In a 250 V locking plug this conductor joins the socket's ground contact to a core, carries only leakage and fault current, and shares a 133 N pull; 200,000 are needed a year. From the plug's face and axis, the socket wants it 1.8 mm thick on a 25 mm circle and 24 mm long, with a neck 28 degrees wide up to 9 mm, then a head that overhangs the neck by 9 degrees on the clockwise edge, facing it, and turns inward on the other (1.2 mm inside radius, 1.5 mm straight), and a 3 mm detent hole at 14 mm. It passes a 3 mm insulating wall behind the face and ends by 26.5 mm in a flat for a 4.83 mm radial screw at 18.5 mm, whose clamp plate, 13.6 × 15 mm, needs 7.2 mm inside the flat and must stay 5.5 mm off the axis.

One piece from contact to terminal leaves no joint between them to loosen. It is C260 brass strip, 1.8 mm thick, blanked and then curved in a forming die that also turns the key.

Behind the wall the blade widens into a shoulder, which stops it from being drawn out forwards. A 6 mm waist follows, since the curved part can't run straight into a flat one.

The waist also steps outward by 1.5 mm. Without the step the flat's inner face would lie 11.6 mm out, and the open clamp plate would come to 4.4 mm from the axis; with it, 5.9 mm remain.

The tail is 16 × 16 mm, so it backs the whole clamp plate, with a 5.2 mm hole for the screw. The tip is bevelled by 0.4 mm to find the socket's slot.

CAD program (CadQuery, mm):

```python
"""Ground blade."""

from math import cos, radians, sin
import cadquery as cq

PLAY = 0.2
BLADE_CIRCLE, BLADE_T = 25, 1.8
BLADE_IN, BLADE_OUT = (BLADE_CIRCLE - BLADE_T) / 2, (BLADE_CIRCLE + BLADE_T) / 2
GROUND_ARC = 46
NECK_ARC = 28
KEY_L, KEY_BEND, KEY_END = 1.5, 1.2, 90  # the ground's edge turns inward beside its neck
KEY_CENTRE = (
    (BLADE_IN - KEY_BEND) * cos(radians(NECK_ARC / 2)),
    (BLADE_IN - KEY_BEND) * sin(radians(NECK_ARC / 2)),
)
TIP_BEVEL, CORNER_R, DETENT_D = 0.4, 1, 3
GROUND_LENGTH = 24
HOOK_Z = 9
DETENT_Z = 14
SHOULDER_ARC, SHOULDER_Z, KEY_SHOULDER_L = 62, -6, 3  # the shoulders bear on the back of the insulating wall
WAIST_W, TAIL_W, TAIL_Z, TAIL_END, TAIL_HOLE = 6, 16, -10.5, -26.5, 5.2
JOGGLE = 1.5  # the waist sets the tail outward, to make room for the clamp plate
TAIL_IN = BLADE_IN + JOGGLE
FACE_T = 3
TERMINAL_Z = -18.5


def level(z):
    return cq.Workplane("XY", origin=(0, 0, z))


def polar(radius, angle, centre=(0, 0)):
    return centre[0] + radius * cos(radians(angle)), centre[1] + radius * sin(radians(angle))


def sector(z, start, end):
    middle = (start + end) / 2
    return (
        level(z)
        .moveTo(*polar(BLADE_IN, start))
        .lineTo(*polar(BLADE_OUT, start))
        .threePointArc(polar(BLADE_OUT, middle), polar(BLADE_OUT, end))
        .lineTo(*polar(BLADE_IN, end))
        .threePointArc(polar(BLADE_IN, middle), polar(BLADE_IN, start))
        .close()
    )


def ground_section(z, arc, key_length):
    start, bend = -arc / 2, NECK_ARC / 2
    middle, key_middle = (start + bend) / 2, (bend + KEY_END) / 2
    key_out = KEY_BEND + BLADE_T
    return (
        level(z)
        .moveTo(*polar(BLADE_IN, start))
        .lineTo(*polar(BLADE_OUT, start))
        .threePointArc(polar(BLADE_OUT, middle), polar(BLADE_OUT, bend))
        .threePointArc(polar(key_out, key_middle, KEY_CENTRE), polar(key_out, KEY_END, KEY_CENTRE))
        .line(-key_length, 0)
        .line(0, -BLADE_T)
        .line(key_length, 0)
        .threePointArc(polar(KEY_BEND, key_middle, KEY_CENTRE), polar(BLADE_IN, bend))
        .threePointArc(polar(BLADE_IN, middle), polar(BLADE_IN, start))
        .close()
    )


length = GROUND_LENGTH

head = ground_section(HOOK_Z, GROUND_ARC, KEY_L).extrude(length - HOOK_Z)
neck = sector(0, -NECK_ARC / 2, NECK_ARC / 2).extrude(HOOK_Z)
face = ground_section(-FACE_T, GROUND_ARC, KEY_L).extrude(FACE_T)
shoulder = ground_section(SHOULDER_Z, SHOULDER_ARC, KEY_SHOULDER_L).extrude(-FACE_T - SHOULDER_Z)

part = head.union(neck).union(face).union(shoulder)
part = part.faces(">Z").edges("%CIRCLE").chamfer(TIP_BEVEL)
part = (
    part.edges("%LINE")
    .filter(lambda e: round(e.Length(), 2) in (BLADE_T, round(BLADE_T - 2 * TIP_BEVEL, 2)))
    .filter(lambda e: e.Center().z > HOOK_Z / 2 and abs(e.Center().y) > WAIST_W / 2 + PLAY)
    .fillet(CORNER_R)
)

waist = (
    sector(SHOULDER_Z, -NECK_ARC / 2, NECK_ARC / 2)
    .workplane(offset=TAIL_Z - SHOULDER_Z)
    .moveTo(TAIL_IN + BLADE_T / 2, 0)
    .rect(BLADE_T, WAIST_W)
    .loft(ruled=True)
)
tail = (
    cq.Workplane("YZ", origin=(TAIL_IN, 0, (TAIL_Z + TAIL_END) / 2))
    .rect(TAIL_W, TAIL_Z - TAIL_END)
    .extrude(BLADE_T)
    .edges("|X")
    .fillet(CORNER_R)
)
holes = (
    cq.Workplane("YZ")
    .moveTo(0, DETENT_Z)
    .circle(DETENT_D / 2)
    .moveTo(0, TERMINAL_Z)
    .circle(TAIL_HOLE / 2)
    .extrude(BLADE_CIRCLE)
)

result = part.union(waist).union(tail).cut(holes)
```
